This is the central body of a needle gripper that lifts cloth; its flat sole rests on the ply. Measured from the sole's centre (x sideways, z up), two air cylinders with 25 mm square backs seat at x ±10.7, z 25.2, their rods pointing outward and 20° up. Each has four 3.5 mm fixing holes on a 15.5 mm square, counterbored 6.5 mm at both ends, and pulls 51 N. Two locating pins, one round and one diamond, place each cylinder by two of these counterbores; their heads are 6.46 mm across, their press-in shanks 4 mm across and 4 mm long. Two 2 mm needles a side run parallel to the rod, 19 mm under its axis and out through the sole, at y −6.5 and +9.5 on the right and half a turn round from that on the left. They must line up with their cylinder without adjustment and be steadied near the point.

A shank with a 15 mm long M10 × 1 spigot stands on top at z 49.5. An 8 mm pin, 30 mm tall, must pass up the middle. A tube clip needs two M4 holes 23 mm apart near the top. Nothing may lie more than 15 mm behind the centre. We need 200 a year, for dry, dusty air.

I mill it from 6061-T6 and anodise it; at 200 a year a casting would still need all these faces and holes cut. It is 30 mm wide and 25 mm deep, flush with the cylinders, so the back lies 12.5 mm from the centre.

Each seat has two 4 mm pin holes on one diagonal and two M3 threads on the other. The pin holes and needle holes are cut in one setting, which is what lines up needles and cylinder. The needle holes start at 3 mm, so the shank is free to flex, and narrow to 2.2 mm for about the last 8 mm to steady the point. Where opposing guides cross, 0.8 mm of wall is left between them.

A 9 mm bore clears the pin and is also the tapping size for M10 × 1, threaded 17 mm deep from the top. With the spigot in, 34.5 mm stays free. The neck between the seats keeps 1.4 mm beside the thread at its thinnest.

The model, in CadQuery:

```python
"""Block."""

import math
import cadquery as cq

ANGLE = 20  # rods and needles to the sole
EDGE = 0.3  # broken edges and lead-ins
COS, SIN = math.cos(math.radians(ANGLE)), math.sin(math.radians(ANGLE))
M3, M4, M10 = 3, 4, 10
PITCH = {M3: 0.5, M4: 0.7, M10: 1}
TAP_DRILL = {d: round(d - p, 1) for d, p in PITCH.items()}
DRILL_POINT = 118
CYL_SIDE = 25
CYL_HOLES = 15.5  # square of the fixing holes
BLOCK_W, BLOCK_H, FOOT_H = 30, 49.5, 13.5
BLOCK_D = CYL_SIDE  # flush with the cylinders
NOTCH_R = 1.5  # corner between seat and roof, clear of the cylinder
CORNER = 0.8  # chamfers along the sole and the top, and round the front and the back
CENTRE_BORE = TAP_DRILL[M10]  # passes over a stack's 8 mm locating pin
STEM_TAPPED = 17  # M10 x 1 in the top of that bore
MOUNT_X, MOUNT_Z = 11.5, 45.5  # M4 holes through the head, for a bracket or a tube clip
MOUNT_TAPPED = 8  # from front and back
SEAT_TAPPED, SEAT_DRILLED = 8, 9.5  # M3 holes in the seats
SEAT_SCREWS = [(-CYL_HOLES / 2, -CYL_HOLES / 2), (CYL_HOLES / 2, CYL_HOLES / 2)]  # one diagonal
SEAT_PINS = [(-y, z) for y, z in SEAT_SCREWS]  # the other diagonal: the round pin below, the diamond pin above
PIN_HOLE_D, PIN_HOLE_DEPTH = 4, 5  # H7, cut in one setting with the needle guides
SEAT_X, SEAT_Z = BLOCK_W / 2 - CYL_SIDE / 2 * SIN, FOOT_H + CYL_SIDE / 2 * COS
ROOF = CYL_SIDE / 2 + NOTCH_R
NEEDLE_DROP = 19
NEEDLE_Y = (-6.5, 9.5)
GUIDE_D, GUIDE_AT = 2.2, -13  # reamed from there to the sole: it steadies the point and strips the cloth
ENTRY_D = 3  # wide up to the guide, so that a needle's shank is free to flex
SEATS = [cq.Plane((way * SEAT_X, 0, SEAT_Z), (0, way, 0), (way * COS, 0, SIN)) for way in (1, -1)]  # in the block


def block_outline():
    """Corners (x, z) of the block's front, anticlockwise."""
    half = BLOCK_W / 2
    notch_x, notch_z = SEAT_X - ROOF * SIN, SEAT_Z + ROOF * COS
    right = [(half - CORNER, 0), (half, CORNER), (half, FOOT_H), (notch_x, notch_z),
             (half, notch_z + (half - notch_x) * SIN / COS), (half, BLOCK_H - CORNER), (half - CORNER, BLOCK_H)]
    return right + [(-x, z) for x, z in reversed(right)]


def turned(*profile):
    """A solid of revolution about z through (diameter, z) points."""
    points = [(d / 2, z) for d, z in profile]
    return cq.Workplane("XZ").polyline(points).close().revolve(360, (0, 0), (0, 1)).val()


def point(d):
    """Height of a drill's point."""
    return d / 2 / math.tan(math.radians(DRILL_POINT / 2))


def tapped(d, depth, core_depth):
    """The room of a blind tapped hole under z = 0, with its lead-in and drill point."""
    core = TAP_DRILL[d]
    return turned((0, 0), (d + 2 * EDGE, 0), (d, -EDGE), (d, -depth), (core, -depth), (core, -core_depth), (0, -core_depth - point(core)))


block = (
    cq.Workplane("XZ")
    .polyline(block_outline())
    .close()
    .extrude(BLOCK_D / 2, both=True)
    .edges("|Y")
    .filter(lambda edge: abs(edge.Center().x) < SEAT_X)  # between seat and roof
    .fillet(NOTCH_R)
    .faces("<Y or >Y")
    .edges()
    .chamfer(CORNER)
)

# centre bore
block = block.faces("<Z").workplane(origin=(0, 0, 0)).cskHole(CENTRE_BORE, CENTRE_BORE + 2 * EDGE, 90)
# thread for the stem
block = block.faces(">Z").workplane(origin=(0, 0, 0)).cskHole(M10, M10 + 2 * EDGE, 90, STEM_TAPPED)

# mounting holes, tapped from front and back
mounts = [(-MOUNT_X, 0), (MOUNT_X, 0)]
block = block.faces("<Y").workplane(origin=(0, 0, MOUNT_Z)).pushPoints(mounts).hole(TAP_DRILL[M4])
for side in ("<Y", ">Y"):
    block = (
        block.faces(side)
        .workplane(origin=(0, 0, MOUNT_Z))
        .pushPoints(mounts)
        .cskHole(M4, M4 + 2 * EDGE, 90, MOUNT_TAPPED)
    )

screw_hole = tapped(M3, SEAT_TAPPED, SEAT_DRILLED)
pin_hole = turned((0, 0), (PIN_HOLE_D + 2 * EDGE, 0), (PIN_HOLE_D, -EDGE), (PIN_HOLE_D, -PIN_HOLE_DEPTH),
                  (0, -PIN_HOLE_DEPTH - point(PIN_HOLE_D)))
needle_guide = turned((0, 0), (ENTRY_D, 0), (ENTRY_D, GUIDE_AT), (GUIDE_D, GUIDE_AT - point(ENTRY_D - GUIDE_D)),
                      (GUIDE_D, -BLOCK_W), (0, -BLOCK_W))
needles = [(y, -NEEDLE_DROP) for y in NEEDLE_Y]

for seat in SEATS:
    for room, places in ((screw_hole, SEAT_SCREWS), (pin_hole, SEAT_PINS), (needle_guide, needles)):
        block = block.cut(cq.Workplane(seat).pushPoints(places).eachpoint(lambda place: room.moved(place), True))

result = block
```
